Each of the four arms on our spraying drone ends in a lamp, so that the pilot can tell from afar how it is heading. This is the window over it, and it also closes the arm against water.

The seat is a round recess in an aluminium ring, 39 mm across and 3.5 mm deep, with a flat floor round a 30 mm hole; take that floor as datum. The lamp's board stands on it, 33.6 mm across and 1.6 thick. Three LEDs on an 8 mm radius reach 6.6 mm high. Light should leave forward and to the sides. The window may stand up to 30 mm from the floor.

There is no load in flight, but it is the first thing to touch a wall when the folded aircraft is carried. Expect sun, pesticide and hosing. 2,400 a year.

Knocks decide the material: clear PC takes them where acrylic would crack. It must be a UV-stabilised grade, because plain PC yellows and turns brittle in the sun. Some pesticide solvents can craze it, so it has to be tested with the usual mixes.

A plain round cup is moulded in one pull. It is 38.6 mm across at the foot, which leaves 0.2 mm a side for adhesive in the 39 mm recess, and the bond is also the seal. A 38.9 mm foot would leave only 0.05 mm a side, which is too little: a moulding of this size can come out 0.1 mm large, and then it would fill the recess and wipe the adhesive off. The smaller foot still has 0.15 mm a side in that case. There are no screws or clips to concentrate stress.

The wall is 1.8 mm at the sides and up to 2 mm in the end, near enough alike that it cools evenly and stays clear. Inside the foot 35 mm remains, enough for the 33.6 mm board.

It stands 22 mm high. That puts about 18 mm of clear wall outside the ring, so the light also leaves sideways. The sides taper toward a 9 mm rounded edge and a slightly raised end, which eases the part off its core and sheds knocks and water.

The model, in CadQuery:

```python
"""Lamp dome."""

import cadquery as cq

DOME_D = 39
DOME_H = 22
BOND_GAP = 0.2  # for adhesive, a side, between the foot and the 39 mm recess


def dome_profile(inset):
    return [(DOME_D / 2 - BOND_GAP - inset, 0), (DOME_D / 2 - 0.9 - inset, DOME_H - 3 - inset), (0, DOME_H - inset)]


def solid_dome(inset):
    """A solid dome, moved inward by inset, with its shoulder rounded."""
    return (
        cq.Workplane("XZ")
        .polyline([(0, 0)] + dome_profile(inset))
        .close()
        .revolve(360, (0, 0), (0, 1))
        .edges("%CIRCLE")
        .edges(">Z")
        .fillet(9 - inset)
    )


dome = solid_dome(0).cut(solid_dome(1.8))

result = dome
```
